Five cables, bundled to 28 mm, run through a fixed steel tube in a robot's column and twist by ±155° as the robot turns, so they rub on both mouths of the tube. Design the piece that protects them at each mouth: the tube's bore is 50.8 mm, its upper end face is only 56 mm across because it tapers there, and a lip seal for a 60 mm shaft is slid over that end after your piece is in place. It must stay put without attention for the life of the arm, and 800 a year are needed, two for each robot.

Cables that twist against a steel edge wear through their jackets, so the mouth needs a smooth, slippery lining. Acetal slides well without grease and turns cleanly from bar; 800 a year do not call for a mould.

The spigot is 50.9 mm across and 12 mm long. Its 0.1 mm of interference in the tube holds it when new, but not for the life of the arm. A flange of 55 x 3 mm rests on the tube's end and stops the piece at its depth. At 55 mm it stays inside the 56 mm end face, so the seal meets the tube's taper and not a plastic edge.

The bore is 44 mm, which leaves 8 mm round a centred bundle and a 3.45 mm wall in the spigot. The corners are broken by 0.5 mm, at the bore for the cables and on the spigot as a lead into the tube. The same piece fits both ends.

A plain spigot would not stay put. Acetal shrinks by about 0.1 mm per metre and kelvin more than steel, which is 0.005 mm per kelvin on this spigot: 20 K below the temperature at which it was fitted, the whole 0.1 mm is gone, and sooner once the plastic has crept. The lower piece would hang by that grip alone and could then drop onto the cables. So the spigot has a rounded bead, 51.6 mm across and 2 mm wide, with its middle 8 mm from the flange. It snaps into a groove in the tube, which is asked of the tube's designer at each end: 52 mm across and 2.5 mm wide, with its middle 8 mm from the end face. The bead is squeezed by 0.8 mm, or 1.6%, on its way in, which acetal bears, and 20 K of cold takes only 0.1 mm of that hold. It goes in too hard for the hand: a threaded rod through the tube, with a washer at each end, draws both pieces home together.

The part in build123d (millimetres):

```python
"""Tube liner."""

import math
from build123d import *

LEAD = 0.5
SEAL_CONE, SEAL_STARTS = 20, {60: 56, 35: 32, 30: 27.5, 16: 14}  # DIN 3760: a shaft enters its lip seal by a cone of this angle, from this diameter


def outline(corners, at=Plane.XY):
    """A sketch through corners (x, y) or (x, y, radius)."""
    if sum(a[0] * b[1] - b[0] * a[1] for a, b in zip(corners, [*corners[1:], corners[0]])) < 0:
        corners = corners[::-1]
    with BuildSketch(Plane(at) if isinstance(at, Location) else at) as sketch:
        Polygon(*[c[:2] for c in corners], align=None)
        for x, y, radius in (c for c in corners if len(c) == 3):
            fillet(sketch.vertices().sort_by_distance((x, y, 0))[0], radius)
    return sketch.sketch


def turn(profile, at=Location(), mode=Mode.ADD):
    """Revolves corners (radius, z) about the z of a place."""
    axis = Plane(at)
    revolve(outline(profile, Plane(axis.origin, axis.x_dir, -axis.y_dir)), Axis(axis.origin, axis.z_dir), mode=mode)


TUBE_BORE = 50.8
LINER_BORE, LINER_L, LINER_FLANGE, LINER_PRESS = 44, 12, (55, 3), 0.1  # keep the cables off both mouths of the tube


def sleeve(outside, inside, cone=None):
    """The half section of a turned piece from steps (diameter, from, to) that rise in z, with a lead-in on each outer corner. cone: diameter and z of the end that enters a lip seal."""
    corners = [(d / 2, z) for d, *ends in outside for z in ends] + [(d / 2, z) for d, *ends in inside[::-1] for z in ends[::-1]]
    points = []
    for a, b, c in zip([corners[-1], *corners], corners, [*corners[1:], corners[0]]):
        sharp = (b[0] - a[0]) * (c[1] - b[1]) > (b[1] - a[1]) * (c[0] - b[0]) and b[0] > 0 and min(math.dist(a, b), math.dist(b, c)) > 2.5 * LEAD
        drop = b[0] - SEAL_STARTS[cone[0]] / 2 if cone and b[1] == cone[1] and abs(2 * b[0] - cone[0]) < 1 else 0
        cut = lambda end: LEAD if not drop else drop if end[1] == b[1] else drop / math.tan(math.radians(SEAL_CONE))
        points += [tuple(u + (v - u) * cut(end) / math.dist(b, end) for u, v in zip(b, end)) for end in (a, c)] if sharp else [b]
    return points


LINER_OUTSIDE = [(TUBE_BORE + LINER_PRESS, -LINER_L, 0), (LINER_FLANGE[0], 0, LINER_FLANGE[1])]
LINER_INSIDE = [(LINER_BORE, -LINER_L, LINER_FLANGE[1])]
LINER_BEAD = [(24.8, -10.1), (25.8, -8.4, 1), (25.8, -7.6, 1), (24.8, -5.9)]  # stands 2 wide on the spigot, and snaps into the tube's groove, 52 across and 2.5 wide

with BuildPart() as liner:
    turn(sleeve(LINER_OUTSIDE, LINER_INSIDE))
    turn(LINER_BEAD)

result = liner.part
```
